- Covers one open side of a valve drive, keeping fingers and dropped screws away from rollers and cams. It comes off for greasing.
- Datum: the flange's face and the drive's centre line.
- It rests on two ledges, each 7 mm wide. Their side walls are 144 mm apart, and they run from the flange to a cylinder 162 mm away.
- M3 threads in the ledges at 48 and 110 mm, 68.5 mm either side of the line.
- The ledges lie 3 mm below the drive's outer surface, and nothing may stand above it, screw heads included.
- Moving parts come within 0.7 mm of the ledges' level.
- Room air near a clean chamber, some grease, 5 to 60 °C. No load but a hand.
- 800 a year, two to a drive.

Thickness is the only tight size. An M3 button head is 1.65 mm high, which leaves 1.35 mm of the 3 mm for the steel under it. I take stainless 304, 2.5 mm thick with the heads sunk into it: it needs no paint that could flake near a clean chamber.

Moving parts pass as little as 0.7 mm below, so the guard must stay flat and have nothing on its inner side. It has no bends, ribs or pressed nuts, only an outline and four holes, all cut by laser in one go, and the screws' seats, milled in its outer side.

A sheet thin enough to lie under the heads without seats is too weak for a hand. Resting freely on ledges 130 mm apart, 1.21 mm bends about 1 mm under 100 N in the middle, and more near an end, so it would touch the moving parts. Hence the 2.5 mm, with a seat 7 mm across and 1.3 mm deep round each hole, open to the guard's edge. The screw heads end 2.85 mm above the ledges, and the same hand bends the sheet about 0.1 mm in the middle and less than 0.4 mm at an end.

It measures 161 x 143.4 mm. That leaves 0.5 mm at each end and 0.3 mm at each side, so it drops in without fitting and still covers nearly the full width of both ledges. The corners are rounded to 2 mm for the hands that take it off.

The 3.4 mm holes sit on the middle of the ledges. The pattern is symmetrical across the centre line, so the same piece serves both sides of the drive.

The model, in build123d:

```python
"""Guard."""

from build123d import *

CLEAR = {2.5: 2.7, 3: 3.4, 4: 4.5, 5: 5.5, 6: 6.6, 8: 9}
PLATE_L = 162
PLATE_Y = 65
GUARD_T = 2.5  # bears a hand without touching the moving parts
SEAT_D, SEAT_DEPTH = 7, 1.3  # sinks the screw heads below the drive's outer surface
GUARD_LAP = 7
GUARD_SCREW_X = (48, 110)
GUARD_L, GUARD_W, GUARD_R = PLATE_L - 1, 2 * (PLATE_Y + GUARD_LAP) - 0.6, 2
GUARD_SCREW_Y = PLATE_Y + GUARD_LAP / 2
SIDES = (-1, 1)
GUARD_SCREWS = [(x, s * GUARD_SCREW_Y) for x in GUARD_SCREW_X for s in SIDES]

with BuildPart() as guard:
    with BuildSketch():
        with Locations((PLATE_L / 2, 0)):
            RectangleRounded(GUARD_L, GUARD_W, GUARD_R)
        with Locations(*GUARD_SCREWS):
            Circle(CLEAR[3] / 2, mode=Mode.SUBTRACT)
    extrude(amount=GUARD_T)
    with BuildSketch(Plane.XY.offset(GUARD_T)):  # the seats are open to the guard's edge
        with Locations(*[(x, s * (GUARD_SCREW_Y + SEAT_D / 2)) for x in GUARD_SCREW_X for s in SIDES]):
            SlotCenterToCenter(SEAT_D, SEAT_D, rotation=90)
    extrude(amount=-SEAT_DEPTH, mode=Mode.SUBTRACT)

result = guard.part
```
